A proximity switch with an M12 × 1 barrel 62 mm long must be held level, pointing left, 69 mm above a base plate, and stay adjustable along its axis. From the switch's tip and axis, two M4 screws come up through the base 30 mm to the rear, 28.5 and 37.5 mm to the right; between lies a moving belt, from 3 mm in front of the axis to 12 mm behind it, with its top 10 mm below the axis, and then a lane of cables on the base from 9.5 to 24.5 mm behind. A slider comes within 27 mm behind the axis and as far as 14 mm to the right of the tip. From 31.5 mm to the right of the tip, an end plate stands 35 mm behind the axis. The load is the switch's own 30 g, and 20 a year are needed.

The fixing is behind the belt and the switch is above it, so the post is a crank: a head over the belt, a leg behind it and a foot beyond the cables. It is milled from 6061 lying on its side, since one profile holds nearly all the shape.

The head's underside is 8 mm below the switch axis and clears the belt by 2 mm. The leg starts 17 mm behind the axis, 5 mm clear of the belt's edge. The foot is stepped up 9 mm over the cables. The post's back is 34 mm behind the axis, 1 mm clear of the end plate.

The head is 27 mm long and threaded M12 right through, so the switch is set by turning it. An M3 screw from the sloping back locks it. The leg is only 17 mm wide, kept to the right, because the slider passes on its left.

Two M4 threads, 9.5 mm deep, take the screws from below.

The model, in CadQuery:

```python
"""Sensor post. Reaches over the cables and the belt, and holds the switch along its own Z, which runs to the right; X runs to the rear and Y up.
The origin is on the switch's axis at the head's right end, 41.5 mm to the right of the switch's tip."""

import math
import cadquery as cq

PITCH = {3: 0.5, 4: 0.7, 5: 0.8, 6: 1, 12: 1, 15: 1}
TAP_DRILL = {3: 2.5, 4: 3.3, 5: 4.2, 6: 5, 12: 11}
DRILL_POINT = 140
TAP_ROOM = 3
BASE_T = 10
UNIT_H = 76
FOOT_M4_DEPTH = 9.5
X_SWITCH_AT = (189.5, 338, 79)
X_SWITCH_D = 12
POST_W = 17
POST_HEAD_L = 27
POST_HEAD_W = 16
POST_PROFILE = [(-8, 8, 0), (-8, -8, 0), (17, -8, 5.5), (17, -60, 0), (26, -60, 5.5), (26, -69, 0), (34, -69, 0), (34, -28, 0), (8, 8, 0)]
POST_FEET, POST_FOOT_Y = (4, 13), 30
LOCK_WAY = (cq.Vector(*POST_PROFILE[-1][:2]) - cq.Vector(*POST_PROFILE[-2][:2])).normalized().cross(cq.Vector(0, 0, 1))  # square to the post's slope
LOCK_REACH = LOCK_WAY.dot(cq.Vector(*POST_PROFILE[-1][:2]))
LOCK_ORIGIN = cq.Vector(0, 0, -POST_W / 2)


def tap_blind(size, depth, room=TAP_ROOM):
    """Blind thread running along +Y from the origin, drilled some pitches deeper; it ends in the drill's point."""
    r = TAP_DRILL[size] / 2
    drilled = depth + room * PITCH[size]
    tip = drilled + r / math.tan(math.radians(DRILL_POINT / 2))
    return (
        cq.Workplane("XY")
        .polyline([(0, 0), (size / 2, 0), (size / 2, depth), (r, depth), (r, drilled), (0, tip)])
        .close()
        .revolve(360, (0, 0), (0, 1))
    )


post = cq.Workplane("XY").polyline([(x, y) for x, y, _ in POST_PROFILE]).close().extrude(-POST_HEAD_L)
for x, y, radius in POST_PROFILE:
    if radius:
        post = post.edges(cq.selectors.NearestToPointSelector((x, y, -POST_HEAD_L / 2))).fillet(radius)

post = post.cut(
    cq.Workplane("XY", origin=(POST_HEAD_W / 2, 0, -POST_W - POST_HEAD_L))
    .box(UNIT_H, 2 * UNIT_H, POST_HEAD_L, centered=(False, True, False))
)
post = post.cut(cq.Workplane("XY").circle(X_SWITCH_D / 2).extrude(-POST_HEAD_L))
post = post.cut(
    cq.Workplane(cq.Plane(origin=LOCK_ORIGIN, xDir=(0, 0, 1), normal=LOCK_WAY))
    .circle(3 / 2)
    .extrude(LOCK_REACH)
)
for z in POST_FEET:
    post = post.cut(tap_blind(4, FOOT_M4_DEPTH).translate((POST_FOOT_Y, BASE_T - X_SWITCH_AT[2], -z)))

result = post
```
